- Two thousand a year are needed for the overload clutch in a robot joint's brake.
- The part passes a disc spring's 140 N to a steel brake wheel. It must turn with the hub, so that slipping happens only against the wheel.
- Hub: 30 mm round, with two parallel flats 29.1 mm across.
- The spring presses at 46.5 mm diameter. The wheel's round middle, 48 mm across, lies on the other side.
- The part must slide 0.3 mm along the hub as the brake lining wears.
- A 3 mm brake pin at radius 25.8 mm drops 0.5 mm past the wheel, into this part's plane.
- Friction turns it with about 0.3 N m when the wheel slips.
- Dry and warm; speeds up to 3,000 rpm.

Without a keyed part here, the wheel would rub on the spring and could turn it on the hub. This washer takes the rubbing on a flat face and sends its torque into the hub's flats.

The opening is 30.2 mm round, cut off by two flats 29.25 mm apart. The 0.15 mm play lets it slide as the lining wears. Each hub flat is about 7.3 mm long, so 0.3 N m puts some 40 N on its corners. Spring steel takes that, and the sliding, without burring.

The outside is 48 mm. It covers the spring's 46.5 mm edge and stays 0.3 mm inside the path of the pin. The wheel supports it directly opposite the spring, so it hardly bends and 0.5 mm is thick enough.

The part is a flat profile, so it is laser cut; a stamping tool would not pay at this volume.

The model, in FreeCAD:

```python
"""Large brake washer. It is keyed to the hub, so that the wheel slips on it, and spring and retaining ring turn with the hub."""

import FreeCAD as App
import Part
from FreeCAD import Vector

BRAKE_WASHER = 0.5
HUB_FLAT = 0.45

d = 70
clip = (30, 29, 0.64, 2.24)  # shaft, groove, thickness, wall
r = d / 2
wheel_root = r - 11


def hub_flats(clip):
    """Across the two flats that drive the pressure washer."""
    return clip[0] - 2 * HUB_FLAT


washer = Part.makeCylinder(wheel_root, BRAKE_WASHER)
width = hub_flats(clip) + 0.15
bore = Part.makeCylinder(clip[0] / 2 + 0.1, BRAKE_WASHER + 2, Vector(0, 0, -1))
flats = Part.makeBox(d, width, BRAKE_WASHER + 4, Vector(-d / 2, -width / 2, -2))
washer = washer.cut(bore.common(flats))

result = washer
Part.show(result)
```
